Two of these carry the guide rollers of a fork carriage that lifts 1,000 kg by 120 mm. Heights are from the floor with the carriage down; depths are from the carriage plate's rear face, towards the truck.

- The carriage plate stands up to 312 mm high, and the part is fixed to it.
- Two roller stubs, 25 mm in diameter, sit 71 mm deep at heights of 150 and 535 mm.
- With the load off centre, each roller pushes fore or aft with up to 13 kN.
- A cross yoke between the two parts brings in the cylinder's force at about 400 mm.
- A fixed wall stands 115 mm deep. A leg below reaches 73 mm high.
- At full lift the part's top must meet a stop whose underside is at 695 mm and which covers depths from 90 to 115 mm.

Make 300 a year.

The upper roller stands 223 mm above the carriage plate's top, so the part is a cantilever there. Its depth matters most, and it uses nearly all the room: 110 mm, leaving 5 mm to the wall.

Laser-cut S355, 20 mm thick, gives 13,000 x 223 / 40,300 = 72 MPa at the plate's top edge. The two stub holes are cut under size and reamed to 25 mm, since they set the rollers' alignment. The stubs and the yoke are welded in.

The foot is at 82 mm, 9 mm above the leg. The top is at 575 mm, so 120 mm of lift brings it to the stop at 695 mm. The top's front corner stays square to meet the stop over 20 mm of depth. Above the carriage plate the rear edge leans in by 14 mm, where the bending moment falls off.

The part in CadQuery (millimetres):

```python
"""Carriage cheek, drawn flat: y is the height from the floor; x runs towards the truck, and the carriage plate's rear face is at x = -130."""

import math
import cadquery as cq

BULKHEAD_T = 15
FORK_TOP = 90
FORK_T = 8
HEEL = -150
FORK_ROOF = FORK_TOP - FORK_T
PLATE_T = 20
PLATE_TOP = 312
CHANNEL_W = 88
ROLLER_X = -BULKHEAD_T - CHANNEL_W / 2
ROLLER_Z = (150, 535)
CHEEK_TOP = 575


def corner(x, y):
    """Selects the upright edge at (x, y)."""
    return cq.selectors.NearestToPointSelector((x, y, PLATE_T / 2))


back, front, foot = HEEL + PLATE_T, -BULKHEAD_T - 5, FORK_ROOF
bend = PLATE_TOP + 40
lean = math.atan2(14, CHEEK_TOP - bend)
setback = 30 * math.tan(lean / 2)  # from the bend to each end of its 30 mm radius

result = (
    cq.Workplane("XY")
    .moveTo(back, foot)
    .lineTo(front, foot)
    .lineTo(front, CHEEK_TOP)
    .lineTo(back + 14, CHEEK_TOP)
    .lineTo(back + setback * math.sin(lean), bend + setback * math.cos(lean))
    .tangentArcPoint((back, bend - setback), relative=False)
    .close()
    .extrude(PLATE_T)
    .edges(corner(front, foot))
    .fillet(10)
    .edges(corner(back + 14, CHEEK_TOP))
    .fillet(10)
    .faces(">Z")
    .workplane(origin=(0, 0, PLATE_T))
    .pushPoints([(ROLLER_X, z) for z in ROLLER_Z])
    .hole(25)
)
```
